Steel ballast rings lie in an open ABS tray that spins at 5,600 rpm in a toy. The tray needs a smooth, permanent top.

Heights are from the tray's rim, where this part seats; the axis is the centre (mm).
- Tray rim: 78.6 outside, 76.0 inside.
- Tray hub: about 5.1 across, passes up through the middle and beyond.
- Inside the tray, staked heads rise to −1.9 and reach out to radius 36.4. Small ribs on the tray's wall rise to −2.1.
- Fixed parts of the toy begin at +3.1.
- It must run true with the tray, as nobody balances the rotor.
- A landing at 50 g must not loosen it.
- Yearly need: 300,000, for use indoors.

The lid must centre on the tray, and on one feature only. I give it a skirt 75.9 mm across, which finds the tray's wall with 0.05 mm all round. The centre hole is 5.3 mm and stays clear of the hub, so the two can't fight.

It seats on the rim alone and is glued there. ABS bonds well to the ABS tray. The seat's area is about 320 mm², and a lid of some 7 g pulls with only 3.5 N at 50 g.

The skirt reaches down 1.9 mm, just above the wall's ribs, and is 1.2 mm thick so that it passes outside the staked heads.

The disc is 1.2 mm thick and lies lower than the edge, with a raised bead near the rim. The highest point is at +1.5, well under the fixed parts. It is turned-shape throughout, moulded with the parting on its seat.

CAD program (FreeCAD, mm):

```python
"""Flywheel lid. Origin on the axis, 9.5 below the tray's rim; z points up. Its skirt finds the tray's wall, and it seats on the rim alone."""

import FreeCAD as App
import Part
from FreeCAD import Vector

WALL = 1.2
ROOT_R = 0.4  # inside corners
GLUE_GAP = 0.1
LEAD = 0.3  # lead-in chamfers
FLY_D, FLY_H, FLY_WALL = 78.6, 11, 1.3
FLY_HUB_D = 5
LID_BEAD_R, LID_SINK, LID_STEP = (36.4, 38), 0.8, 0.3
LID_SKIRT = 1.9
LID_SEAT = FLY_H - LID_STEP - WALL

r, skirt, bore = FLY_D / 2, FLY_D / 2 - FLY_WALL - GLUE_GAP / 2, FLY_HUB_D / 2 + 0.15
top, under, hem = FLY_H - LID_SINK, FLY_H - LID_SINK - WALL, LID_SEAT - LID_SKIRT
points = [(bore, under), (skirt - 1.3, under), (skirt - 1.2, hem), (skirt - LEAD, hem), (skirt - 0.05, hem + LEAD), (skirt, LID_SEAT), (r, LID_SEAT),
          (r, FLY_H - LID_STEP - 0.2), (r - 0.2, FLY_H - LID_STEP), (LID_BEAD_R[1], FLY_H - LID_STEP), (LID_BEAD_R[1] - 0.1, FLY_H), (LID_BEAD_R[0], FLY_H),
          (LID_BEAD_R[0] - 2 * LID_SINK, top), (bore, top)]
profile = Part.Face(Part.makePolygon([Vector(x, 0, z) for x, z in points + points[:1]]))
lid = profile.revolve(Vector(0, 0, 0), Vector(0, 0, 1), 360)
lid = lid.makeFillet(ROOT_R, [e for e in lid.Edges if isinstance(e.Curve, Part.Circle) and bore + 1 < e.Curve.Radius < skirt - 1.25])

result = lid
Part.show(result)
```
